Each boot of a small toy robot rolls on two wheels that share one driven axle. Distances are from the boot's middle plane, positive toward the gear.

- Gear: acetal, bore 2.45 mm, pressed on, from +8.6 to +15.0. It must end up exactly there.
- Wheels: blind bores of 1.95 mm, 2.7 mm deep, inner faces at ±16.8. They are pressed on last, from both sides.
- Bearings: greased plastic bores of 2.62 mm, from +15.2 to +16.5 and from −13.5 to −16.5. Between them the housing is at least 3.5 mm wide, and 4 mm near the gear.
- The axle goes into the housing from the positive side with its gear already on.
- Torque: 73 mN·m if the motor stalls, perhaps all at one wheel. No press fit may slip.
- Dry rooms, years in a toy box.
- Two per robot make 400,000 a year.

At 400,000 a year a headed axle beats a turned one: it is cut from wire, its ends are extruded and its collar is upset, with no chips. C10C steel is soft enough for that. Nickel plating keeps rust off.

The body is 2.5 mm across, which gives 0.12 mm of play in the bearings and a press fit in the gear. A collar, 3.6 mm across and 1 mm long, ends at +8.6. The gear is pushed on until it meets this collar, so its place needs no gauge.

The ends are 2 mm across and reach ±19.5 mm. They pass freely through gear and bearings, so the knurls for the wheels can't scrape them. The wheels' blind bores stop on the axle's ends. A knurl under the gear and under each wheel carries the torque, because a smooth press fit in plastic slackens over the years and could then slip. The knurls are straight and rolled, again with no chips: 2.6 mm over the crests under the gear and 2.1 mm under the wheels. Their crests bite 0.075 mm deep into the bores.

A wheel's knurl has 24 ridges, 2 mm long. The stall torque is 73 N at a radius of 1 mm, and presses on 24 × 0.075 × 2 = 3.6 mm² with 20 MPa, about a third of acetal's yield stress. The gear's knurl has 30 ridges, 5 mm long, and is pressed less. It ends at +14.1, inside the gear, because its crests would leave only 0.02 mm of play in a bearing.

If one wheel takes the whole stall torque, its end sees 16 × 73 / (π × 1.9³) = 54 MPa in shear at the roots of the knurl, little for steel.

CAD program (build123d, mm):

```python
"""Drive axle with a collar on which the gear stops. It is knurled under the gear and under both wheels. Its thin ends pass clear through the gear and the bearings."""

from build123d import *

THIN_PIN_D = 2
FACE, FACE_GAP = 2, 0.2
WHEEL_Z = 16.8
AXLE_D = 2.5
AXLE_END = 19.5
AXLE_COLLAR_D = 3.6
AXLE_COLLAR_L = 1
CASE_Z, CASE_WALL = 7.1, 1.3
FLOOR_Z = CASE_Z + CASE_WALL
STAGE_Z = [FLOOR_Z + FACE_GAP + k * (FACE + FACE_GAP) for k in range(4)]  # output gear, second gear, first gear, lid
KNURL_RISE = 0.05  # of the crests above the plain seat; the roots lie as far below it
# Rows: diameter of the plain seat, number of ridges, start, length.
KNURLS = [(AXLE_D, 30, STAGE_Z[0] + 0.5, 5), (THIN_PIN_D, 24, WHEEL_Z + 0.4, 2), (THIN_PIN_D, 24, -WHEEL_Z - 2.4, 2)]


def axle_profile():
    end, body, collar, seat = THIN_PIN_D / 2, AXLE_D / 2, AXLE_COLLAR_D / 2, STAGE_Z[0]
    tip = [(body, WHEEL_Z - 0.3), (end, WHEEL_Z), (end, AXLE_END - 0.2), (end - 0.2, AXLE_END), (0, AXLE_END)]
    return [*((r, -z) for r, z in tip[::-1]), (body, seat - AXLE_COLLAR_L), (collar, seat - AXLE_COLLAR_L), (collar, seat), (body, seat), *tip]


def knurl_profile(d, ridges):
    """Crests and roots in turn."""
    points = [Vector(d / 2 + KNURL_RISE * (-1) ** k, 0, 0).rotate(Axis.Z, 180 * k / ridges) for k in range(2 * ridges)]
    return [(p.X, p.Y) for p in points]


with BuildPart() as axle:
    with BuildSketch(Plane.XZ):
        Polygon(*axle_profile(), align=None)
    revolve(axis=Axis.Z)
    for d, ridges, start, length in KNURLS:
        with BuildSketch(Plane.XY.offset(start)):  # the plain skin makes way for the ridges
            Circle(d)
            Circle(d / 2 - 2 * KNURL_RISE, mode=Mode.SUBTRACT)
        extrude(amount=length, mode=Mode.SUBTRACT)
        with BuildSketch(Plane.XY.offset(start)):
            Polygon(*knurl_profile(d, ridges), align=None)
        extrude(amount=length)

result = axle.part
```
